The filter drawer of an underwater robot has a hollow door that floods. We want that space to carry at least 0.5 litre of buoyancy.

Take the lower edge of the door's flat inner face as datum. The face is 216 mm wide between the side walls and flat for 113 mm upward; above and below it the door slopes in toward the filter. The filter bag hangs 35 mm in front of the face. Leave at least 8 mm there, so that water can still get out through the back of the bag.

The drawer is pulled out and knocked about each time the bag is emptied, so nothing may work loose. Sea water, 4 m deep, 50 a year.

Closed-cell foam gives lift in a flooded space without a sealed box, and a plain block can be cut from 25 mm sheet.

The block is 214 mm wide, which leaves 1 mm at each side wall. It is 106 mm high and sits from 5 to 111 mm above the datum, so its whole back lies on the flat face and can be glued there. That large glued area holds it when the drawer is knocked. The corners are rounded by 6 mm.

At 25 mm thick it leaves 10 mm in front of the bag. The volume is 214 x 106 x 25 mm = 0.57 litre, or about 5.7 N of sea water displaced.

Soft foam won't do: 4 m of water presses on it with 0.4 bar, which can squeeze it to about 0.41 litre. The sheet must be rigid PVC foam of 60 to 80 kg/m³, which keeps its size at that depth. The block then weighs 45 g at most, so about 5.3 N of lift is left, as much as 0.52 litre of sea water weighs.

CAD program (build123d, mm):

```python
"""Door float. Closed-cell foam in the door's hollow

y points up and starts 111 mm below the lower edge of the door's flat face; z = 0 is the glued back.
"""

from build123d import *

FOAM_T = 25
HULL_X = 112
WALL = 4
ROOM_X = HULL_X - WALL


def outline(points, plane=Plane.XY, r=0):
    """A polygon on a plane, its corners rounded by r."""
    area = sum(a[0] * b[1] - b[0] * a[1] for a, b in zip(points, [*points[1:], points[0]]))
    with BuildSketch(plane) as sketch:
        Polygon(*(points if area > 0 else points[::-1]), align=None)
        if r:
            fillet(sketch.vertices(), r)
    return sketch.sketch


def panel(x0, x1, y0, y1, z, r):
    """A rectangle with round corners, parallel to the XY plane."""
    return outline([(x0, y0), (x1, y0), (x1, y1), (x0, y1)], Plane.XY.offset(z), r)


with BuildPart() as foam:
    extrude(panel(1 - ROOM_X, ROOM_X - 1, 116, 222, 0, 6), FOAM_T)

result = foam.part
```
